Two crossbars carry the electronics shelf of a mobile robot, each between a pair of 40 mm square posts whose facing sides are 414 mm apart. From the bar's middle, the shelf's M5 screws come down at ±130 mm, 10 mm to one side of the centreline. At each end an angle bracket supports the bar from below, with two M5 screws 25 mm from the post and 10 mm either side of the centreline. The bar carries up to 100 N and has to go in between posts that already stand. The robot is built once a year, and staff may want to move things later.

For two bars a year I want no drilling pattern at all. A stock 40 × 40 mm extrusion with two slots on each face, 20 mm apart, has its slots 10 mm either side of the centreline. That is where both the shelf's and the brackets' screws fall. Slot nuts take the M5 threads and can slide if the layout changes.

The only operation is a square saw cut. The length is 413.6 mm, which leaves 0.4 mm between the posts, so the bar drops in without force. The brackets carry it, so its ends need no contact and the core hole stays untapped.

Stiffness is ample. Even with a third of a solid bar's stiffness, 100 N at mid-span bends it by less than 0.1 mm.

CAD program (build123d, mm):

```python
"""Rail, along z from one sawn end; the middle, from which the shelf's screws are measured, is at z = RAIL_L / 2."""

from build123d import *

PITCH = {3: 0.5, 4: 0.7, 5: 0.8, 6: 1.0, 8: 1.25, 10: 1.5, 12: 1.0}  # ISO coarse; M12 is fine


def both(size):
    return (-size, size)


PROFILE = 40
SLOT_PITCH = 20
POST_THREAD = 10
SLOT_W, SLOT_LIP, SLOT_WIDE, SLOT_DEEP = 5, 1.8, 11, 6.3
POST_Y = 227
RAIL_L = 2 * POST_Y - PROFILE - 0.4
UP = (Align.CENTER, Align.CENTER, Align.MIN)
CUT = Mode.SUBTRACT
MIDDLE = ((0, 0),)


def disc(d, z0, z1, at=MIDDLE, on=Plane.XY, mode=Mode.ADD):
    with Locations(*[on.location * Pos(x, y, min(z0, z1)) for x, y in at]):
        Cylinder(d / 2, abs(z1 - z0), align=UP, mode=mode)


def slab(sketch, z0, z1, on=Plane.XY, mode=Mode.ADD):
    extrude(on.offset(z0) * sketch, amount=z1 - z0, dir=on.z_dir, mode=mode)


def hole(d, z0, z1, at=MIDDLE, on=Plane.XY):
    disc(d, z0, z1, at, on, CUT)


def tap_drill(m):
    return round(m - PITCH[m] + 0.01, 1)


def shape(corners):
    """A polygon of (x, y) or (x, y, corner radius)."""
    with BuildSketch() as sketch:
        Polygon(*[c[:2] for c in corners], align=None)
        for x, y, radius in [c for c in corners if len(c) > 2]:
            fillet(sketch.vertices().sort_by_distance((x, y, 0))[0], radius)
    return sketch.sketch


def profile_section():
    """Outline and hollows of the slotted extrusion."""
    face = PROFILE / 2
    flank = [(SLOT_W / 2, 0), (SLOT_W / 2, SLOT_LIP), (SLOT_WIDE / 2, SLOT_LIP), (SLOT_WIDE / 2, 3.5), (2.8, SLOT_DEEP)]
    slot = flank + [(-u, v) for u, v in flank[::-1]]
    side = [(face, face - 1), (face - 1, face)] + [(x + u, face - v) for x in both(SLOT_PITCH / 2)[::-1] for u, v in slot]
    hollow = [(5, 7.4), (9.6, 12), (5, 12), (2.7, 15.5), (2.7, 18.2)]
    hollow += [(-x, y) for x, y in hollow[::-1]]
    quarters = [lambda x, y: (x, y), lambda x, y: (-y, x), lambda x, y: (-x, -y), lambda x, y: (y, -x)]
    return [turn(*p) for turn in quarters for p in side], [[turn(*p) for p in hollow] for turn in quarters]


def extrusion(length):
    outline, hollows = profile_section()
    slab(shape(outline), 0, length)
    for hollow in hollows:
        slab(shape(hollow), 0, length, mode=CUT)
    hole(tap_drill(POST_THREAD), 0, length)


with BuildPart() as rail:
    extrusion(RAIL_L)

result = rail.part
```
